A link pushes a grapple's jaw shut, and it needs two equal side members. The pins are 295 mm apart. Take the first pin and the link's middle plane as datum.

- At the first pin there are two bosses, 63 mm outside diameter, each from 32.5 to 68 mm from the middle. A cylinder's rod eye swings between them, so the inner 32.5 mm must stay free there.
- At the second pin one 63 mm boss runs right across, 68 mm to each side.
- A 12.7 mm web, 65 mm wide, ties the members together from 75 to 255 mm along the link. It needs a flat face on each to meet.
- Fork plates pass outside, 77.5 mm from the middle.

The link sees up to 54 kN in compression with the jaw wide open, and 37 kN in tension, reversing at every grip. That is for both members together. Yearly need: 60 pieces.

Each member takes half the load, 27 kN. A flat bar of 15.9 mm S355, 52 mm wide, has 826 mm² and works at 33 MPa. The pull puts 22 MPa on it the other way, so it swings through 55 MPa. A seam welded right through stands about 70 MPa two million times, which suits a welded link that reverses all day, provided that the load runs down the bar's middle. If one bar had to take everything it would swing through 110 MPa, and its welds would tire early.

The bar lies in the middle of the bosses, from 42.3 to 58.2 mm from the link's middle plane. The rod eye stays free, and the fork plates are 19 mm away. With its inner face flush with the bosses' inner ends, the bar's middle would be 40.4 mm out and the boss's 50.3 mm, and 27 kN on that 9.8 mm lever could bend the bar by a further 121 MPa, 154 MPa in all, right beside the weld.

The web meets a flat face on each bar, but at the brief's 65 mm it would be 19.6 mm too narrow to reach both. Its designer is asked to make it 84.6 mm wide, and to cut its two corners at the second boss off by 15 mm at 45°: the bars' bevels there start only 1.5 mm past the web's end, and a square corner would sit on the bead. The model draws one bar alone, without its place in the link and without the web.

Both ends are hollowed to the bosses' 31.5 mm radius, and the weld follows the round. With the inner face flush, a bead on it at the first pin would stand in the rod eye's room; this place leaves 9.8 mm of boss for it. The hollows are bevelled from both faces, 7 mm deep at 45°, which leaves a land of 1.9 mm. They are welded right through, because a plain fillet would crack from its root first. Grind out the root before the second side is welded, and put the web in after these welds: it ends 8.5 mm from the second boss, too near for a torch. The bar is 11 mm narrower than a boss, which leaves a step on each side for the fillet. The hollow would end in sharp horns, so the bar is cut 3 mm short of them, 253 mm over all.

There are no holes and no bends. It is cut from plate, and the bosses are bored after welding.

The model, in FreeCAD:

```python
"""Push bar. The first pin's axis is x = y = 0; z = 0 is the bar's inner face, 42.3 mm from the link's middle plane."""

import math
import FreeCAD as App
import Part
from FreeCAD import Vector

T16 = 15.88
PUSH_LINK = 295
SMALL_BOSS = 63
PUSH_BAR = 52
BEVEL = 7  # from each face at 45 degrees, for a weld right through

cope = math.sqrt(SMALL_BOSS ** 2 - PUSH_BAR ** 2) / 2 + 3
bar = Part.makeBox(PUSH_LINK - 2 * cope, PUSH_BAR, T16, Vector(cope, -PUSH_BAR / 2, 0))
rim = SMALL_BOSS / 2 + BEVEL  # the hollow's radius at the bar's faces
end = Vector(PUSH_LINK, 0, 0)
middle = Vector(PUSH_LINK / 2, 0, 0)
for tool in (
    Part.makeCylinder(SMALL_BOSS / 2, T16, end),
    Part.makeCone(rim, rim - T16, T16, end),
    Part.makeCone(rim - T16, rim, T16, end),
):
    bar = bar.cut(tool)
    # half a turn keeps the tool's seam outside the bar at the first pin too
    bar = bar.cut(tool.rotated(middle, Vector(0, 0, 1), 180))

result = bar
Part.show(result)
```
